A travelling table tows the moving end of a cable chain, and this bracket joins the two. One goes into each machine, 60 a year.

The table's carriage plate is 12 thick. Its vertical front edge has two M4 threads, 16 apart, at half its thickness. Datum: the point midway between them, on that edge; x runs along the travel.

The chain's end link is 24 wide and 20 high. Its underside lies 34 below the datum and its middle line 15 out from the edge, so its near side is only 3 from the plate. It begins at x = 2 and runs toward +x. Two M3 screws hold it from above, at x = 8, 4.5 to either side of its middle line.

Beside the link, the cables need a tie saddle, 12 along x by 15, with one M4 screw. It sits at the link's level.

Allow for 20 N from the chain in any direction, at half the link's height. The table reaches 250 mm/s.

An L does the job: a wall on the plate's edge, and a foot under the link and the saddle. The 3 mm between plate and link decides the rest. A wall of 2.5 leaves 0.5, so the inside corner has to be sharp. A sheet of that thickness would have a bend radius that runs into the link, so I mill the piece from 6061 plate and anodise it.

The wall is 26 wide and 42 high. The foot is 24 deep and 2.5 thick, with its top 34 below the screws. The link's two 3.4 holes lie at x = 8, and the saddle's 4.5 hole at x = -6.5, which keeps the saddle 2.5 clear of the link's mouth.

The worst pull slants across the travel, square to a lever of √(24² + 15²) = 28 mm: 20 N x 28 mm = 560 N·mm. At the screw holes 17 of the width remain, which gives 32 MPa. That is low for this alloy.

CAD program (build123d, mm):

```python
"""Chain bracket. Hangs from the carriage plate's front edge, its foot under the chain's moving end.

The origin lies on that edge at the middle of the wall's top, 5.5 above the datum between the M4 threads; z points up, and the foot reaches toward -y.
"""

from build123d import *

Y = Vector(0, 1, 0)
Z = Vector(0, 0, 1)
DOWN = (Align.CENTER, Align.CENTER, Align.MAX)  # hangs under its origin


def both(*sizes):
    """Each size to either side of the middle."""
    return sorted(side * size for size in sizes for side in (-1, 1))


def row(pitch, count, middle=0):
    """Evenly spaced places about a middle."""
    return [middle + pitch * (k - (count - 1) / 2) for k in range(count)]


def grid(xs, ys, zs):
    """Every point that these coordinates give; each is a number or a list."""
    xs, ys, zs = (v if isinstance(v, (list, tuple)) else [v] for v in (xs, ys, zs))
    return [Vector(x, y, z) for x in xs for y in ys for z in zs]


CLEARANCE = {3: 3.4, 4: 4.5, 5: 5.5, 6: 6.6, 8: 9}
COUNTERBORE = {3: 6.5, 4: 8, 5: 9.5, 6: 11}
SADDLE_T = 12
TABLE_W = 220
CHAIN_Y = -125
CHAIN_START = -153
CHAIN_SCREWS = CHAIN_START + 8, row(9, 2, CHAIN_Y)
TOW_W = 26
TOW_H = 42
TOW_FOOT = 24
TOW_T = 2.5
TOW_PITCH = 16
TOW_REBATE = both(TOW_W / 2), (-TOW_FOOT, -TOW_T), (TOW_T - TOW_H, 0)
TOW_SCREW_X = TOW_W / 2 - 5  # of the end link on the bracket's foot
TOW_TIE = (-6.5, CHAIN_Y + TABLE_W / 2)  # on the chain bracket's foot


def facing(point, way, across=None):
    """A place whose z points along way, and whose x along across."""
    return Location(Plane(Vector(point), x_dir=across, z_dir=way))


def block(xs, ys, zs, mode=Mode.ADD):
    """A box between these limits."""
    with Locations((min(xs), min(ys), min(zs))):
        Box(*(max(v) - min(v) for v in (xs, ys, zs)), align=Align.MIN, mode=mode)


def bore(points, way, d, depth):
    """Flat-bottomed or through holes in a face that looks along way."""
    with Locations(*[facing(p, way) for p in points]):
        Cylinder(d / 2, depth, align=DOWN, mode=Mode.SUBTRACT)


def clear(points, way, m, through, head=0):
    """Clearance holes for screws, counterbored by head."""
    bore(points, way, CLEARANCE[m], through)
    if head:
        bore(points, way, COUNTERBORE[m], head)


with BuildPart() as bracket:
    block(both(TOW_W / 2), (-TOW_FOOT, 0), (-TOW_H, 0))
    block(*TOW_REBATE, Mode.SUBTRACT)
    clear(grid(both(TOW_PITCH / 2), 0, 0.5 - SADDLE_T / 2), Y, 4, TOW_T)
    clear(grid(TOW_SCREW_X, [y + TABLE_W / 2 for y in CHAIN_SCREWS[1]], -TOW_H), -Z, 3, TOW_T)
    clear([(*TOW_TIE, -TOW_H)], -Z, 4, TOW_T)

result = bracket.part
```
